Each wheel bearing of a caster needs a seat on the axle bolt and a fixed distance from the fork leg. With the leg's inner face as datum, the bearing's inner ring starts 7 mm away, is 12 mm wide and has a 17 mm bore. Its flat side face runs from about 18 to 24 mm across. Beyond the ring lies a loose spacer of 18 mm bore, which needs rough centring. The bolt is M12, and its nut clamps the whole stack with about 12.5 kN. A cover turns round part of the first 7 mm with a 23 mm hole and must not touch. The parts stand still and may get wet. There are two per caster, or 200,000 a year.

A top-hat bush gives seat and distance in one piece. It is cold-formed from C10C wire, which wastes little metal at this volume, then pierced and zinc plated.

The collar is 7 mm long and 22 mm across. Of the bearing it touches only the inner ring, on about 126 mm², so the clamp load gives 99 MPa. Round it, the turning cover has 0.5 mm of air.

The sleeve is 16.95 mm across, a slip fit in the 17 mm bearing, so it goes in by hand. It is 15 mm long: 12 mm lies in the bearing and 3 mm reaches into the spacer. There it keeps the spacer within about 0.5 mm of centre. A 0.6 mm chamfer leads it in. The 12.2 mm bore slides over the M12 bolt.

The model, in FreeCAD:

```python
"""Axle bush. Top-hat bush: the nut clamps legs, collars, inner rings and spacer into one stack.

z = 0 is the collar's face on the bearing; the leg's inner face is at z = 7, and the sleeve points to -z.
"""

import FreeCAD as App
import Part
from FreeCAD import Vector

BEARING_W = 12
SEAT_Y = 11
COLLAR_D, BUSH_D, BUSH_BORE, BUSH_L, BUSH_POINT = 22, 16.95, 12.2, 15, 0.6  # once plated, a slip fit in the 6203; its tip centres the spacer
LEG_GAP = 60
COLLAR_H = LEG_GAP / 2 - SEAT_Y - BEARING_W

point = Part.makeCone(BUSH_D / 2 - BUSH_POINT, BUSH_D / 2, BUSH_POINT, Vector(0, 0, -BUSH_L))
sleeve = Part.makeCylinder(BUSH_D / 2, BUSH_L - BUSH_POINT, Vector(0, 0, -BUSH_L + BUSH_POINT))
collar = Part.makeCylinder(COLLAR_D / 2, COLLAR_H)
bore = Part.makeCylinder(BUSH_BORE / 2, BUSH_L + COLLAR_H + 2, Vector(0, 0, -BUSH_L - 1))

bush = point.multiFuse([sleeve, collar]).cut(bore).removeSplitter()

result = bush
Part.show(result)
```
